Turn a small motor's rotation into a 1.5 mm pump stroke. The motor's shaft is 2 mm in diameter and there are 6.6 mm between the motor bracket and the shaft's tip; finish flush with the tip. The part has to stay on the shaft without a screw.

An acetal rod runs on it, with a ring of 5.2 mm bore and 3.6 mm width, and must not walk off toward the shaft's tip. The rod pushes and pulls with up to 3 N at 6,000 rpm, greased. Room temperature, dry air. Yearly need: 30,000.

Half the stroke is the throw, so the shaft's bore lies 0.75 mm off the journal's axis. Brass C360 cuts freely and runs well against greased acetal. The outside is turned from bar in one go; the bore is then drilled and reamed off centre in a jig.

The journal is 5.04 mm in diameter, which gives the ring 0.16 mm of running clearance. At 3 N the bearing pressure is 3 / (5.04 x 3.6) = 0.17 MPa.

A shoulder 6.5 mm in diameter and 0.8 mm thick at the tip end overlaps the ring's bore by 0.65 mm a side and keeps the rod on. The journal behind it is 4.2 mm long, for the 3.6 mm ring.

The bore is 1.98 mm for a press fit on the 2 mm shaft. The thinnest wall beside it is 2.52 - 0.75 - 0.99 = 0.78 mm. With 5 mm of length, the part stays 1.6 mm clear of the bracket.

The model, in build123d:

```python
"""Eccentric. Its axis is the journal's; the bore for the shaft lies THROW to the side."""

from build123d import *

THROW = 0.75
JOURNAL_D = 5.2
SHAFT_D = 2
ECCENTRIC_L, SHOULDER, JOURNAL_PLAY = 5, (6.5, 0.8), 0.16  # the journal is greased


def turned(*profile, about=Axis.Z):
    """A profile of (radius, height) about Z, or of (length, radius) about X."""
    with BuildPart() as part:
        with BuildSketch(Plane.XZ if about == Axis.Z else Plane.XY):
            Polygon(*profile, align=None)
        revolve(axis=about)
    return part.part


r, (d, t) = (JOURNAL_D - JOURNAL_PLAY) / 2, SHOULDER
with BuildPart() as eccentric:
    add(turned((0, 0), (d / 2, 0), (d / 2, t), (r, t), (r, ECCENTRIC_L - 0.3), (r - 0.3, ECCENTRIC_L), (0, ECCENTRIC_L)))
    with Locations((THROW, 0)):
        Hole(SHAFT_D / 2 - 0.01)

result = eccentric.part
```
